- Connects two folding propeller blades to a drone's motor.
- Datum: the motor's flat top face, 38 mm across, and its axis.
- Motor: a shaft head 14.98 mm in diameter stands 3 mm above the face. There are two M4 threads, 12.5 mm either side of the axis.
- Blades: pivots 40 mm either side of the axis, square to the line of the M4 threads. Each blade's eye is 26 mm across. With its washers it forms a stack 10.6 mm high on a bush for an M5 screw.
- A flat plate, 2.66 mm thick, lies over both stacks and is screwed down at the middle too.
- Blades swing at least 90 degrees each way for packing.
- Load: 7.6 N m of torque, 150 N of lift, and about 1.7 kN outward from each blade at 4,100 rpm.
- Rain and spray. 8,000 needed yearly.

Held at one end only, a pivot screw would bend under 1.7 kN. So the blade sits between a lug below and the plate above. The lugs are 8 mm high and the middle block 18.6 mm, the difference being the 10.6 mm stack, so the plate lies flat on all three.

A380 is die-cast, then the underside and a 15 mm pilot are turned together. The pilot centres on the shaft's head and is 3.5 mm deep, so the hub rests on the motor's face and not on the head. At 7.6 N m each M4 screw sees 7.6 / 0.025 = 304 N sideways, if friction gives nothing.

The block ends 22.5 mm from the axis, which leaves 4.5 mm to the blade's eye. It is cored from below to walls of about 2.7 mm, to save weight and avoid porosity. The three M5 holes are drilled and tapped afterwards.

CAD program (build123d, mm):

```python
"""Prop hub. z runs up the motor's axis, and the motor's top face is at z = 49. The hub's turned underside lies on that face, and its pilot fits round the shaft's head."""

from math import dist, radians, tan
from build123d import *

DRAFT = 1
BELL_TOP = 49
SHAFT_HEAD_D = 15
SHAFT_HEAD_H = 3
HUB_LUG = 57
HUB_SCREW_Y = 12.5
HUB_FOOT = 6
HUB_L = 45
HUB_W = 15
BLADE_PIVOT = 40
BLADE_ROOT_T = 8
BLADE_WASHER_T = 1
WAVE_GAP = 0.6
BUSH_L = BLADE_ROOT_T + 2 * BLADE_WASHER_T + WAVE_GAP
HUB_TOP = HUB_LUG + BUSH_L
Z = Vector(0, 0, 1)


def slope(angle):
    return tan(radians(angle))


def level(z):
    return Plane.XY.offset(z)


def rectangle(x0, x1, y0, y1):
    return [(x0, y0), (x1, y0), (x1, y1), (x0, y1)]


def symmetric(points):
    """An outline from its half at +x."""
    return [*points, *((-x, y) for x, y in reversed(points) if x)]


def sides(points):
    return list(zip(points, points[1:] + points[:1]))


def area(points):
    return sum(a[0] * b[1] - a[1] * b[0] for a, b in sides(points)) / 2


def inset(points, by):
    """The outline with all its sides moved inward."""
    hand = 1 if area(points) > 0 else -1
    normals = [(hand * (a[1] - b[1]) / dist(a, b), hand * (b[0] - a[0]) / dist(a, b)) for a, b in sides(points)]
    return [tuple(p[k] + by * (m[k] + n[k]) / (1 + m[0] * n[0] + m[1] * n[1]) for k in (0, 1))
            for p, m, n in zip(points, normals[-1:] + normals, normals)]


def wire(plane, points, height=0):
    return Wire.make_polygon([plane.from_local_coords((x, y, height)) for x, y in points])


def prism(plane, points, depth, draft=DRAFT):
    """An outline extruded from a plane, narrowing by the draft as it goes."""
    if not draft:
        return Solid.extrude(Face(wire(plane, points)), plane.z_dir * depth)
    return Solid.make_loft([wire(plane, points), wire(plane, inset(points, abs(depth) * slope(draft)), depth)], ruled=True)


def peg(at, way, d, length, draft=0):
    """A boss or a hole from a point along a way, narrowing by the draft."""
    plane = Plane(tuple(at), z_dir=tuple(way))
    return Solid.make_cone(d / 2, d / 2 - length * slope(draft), length, plane) if draft else Solid.make_cylinder(d / 2, length, plane)


def spun(profile, plane=Plane.XY):
    """A profile of (radius, height) revolved about a plane's normal."""
    face = Face(Wire.make_polygon([plane.from_local_coords((r, 0, h)) for r, h in profile]))
    return Solid.revolve(face, 360, Axis(plane.origin, plane.z_dir))


def cut(*shapes):
    add(list(shapes), mode=Mode.SUBTRACT)


HUB_PILOT_H = SHAFT_HEAD_H + 0.5
HUB_TAPS = [(-BLADE_PIVOT, HUB_LUG), (0, HUB_TOP), (BLADE_PIVOT, HUB_LUG)]


def hub_blank(stock=0):
    """As cast, with that stock on its underside and in its pilot."""
    foot, end, side = level(BELL_TOP - stock), HUB_L / 2, HUB_W / 2
    with BuildPart() as part:
        add(prism(foot, symmetric([(6, -18), (17, -side + 1), (17, side - 1), (6, 18)]), HUB_FOOT + stock, 1.5))
        add(prism(foot, rectangle(-end, end, -side, side), HUB_TOP - BELL_TOP + stock, 1.5))
        for k in (-1, 1):
            add([peg((k * BLADE_PIVOT, 0, BELL_TOP - stock), Z, 16, HUB_LUG - BELL_TOP + stock, 1.5),
                 prism(foot, rectangle(k * (end - 2), k * BLADE_PIVOT, -6.5, 6.5), HUB_FOOT + stock, 1.5),
                 prism(foot, rectangle(k * (end - 5), k * (end - 2), -side - 2, side + 2), HUB_TOP - BELL_TOP - 2 + stock, 1.5)])
            cut(prism(foot, rectangle(k * 10, k * (end - 2.7), 2.7 - side, side - 2.7), 15 + stock, 2), peg((0, k * HUB_SCREW_Y, BELL_TOP + HUB_FOOT), -Z, 4.4, HUB_FOOT + stock, -1.2))
        cut(peg(foot.origin, Z, SHAFT_HEAD_D - 0.8, HUB_PILOT_H, 2.5), peg(foot.origin, Z, 9.6, 11 + stock, 2))
        cut(*(peg((x, 0, top), -Z, 3.2, top - BELL_TOP + stock, -2) for x, top in HUB_TAPS))
    return part.part


r = SHAFT_HEAD_D / 2
with BuildPart() as part:
    add(hub_blank())
    cut(spun([(0, BELL_TOP), (r + 0.4, BELL_TOP), (r, BELL_TOP + 0.4), (r, BELL_TOP + HUB_PILOT_H), (0, BELL_TOP + HUB_PILOT_H)]))
    cut(*(peg((x, 0, BELL_TOP), Z, 5, top - BELL_TOP) for x, top in HUB_TAPS))

result = part.part
```
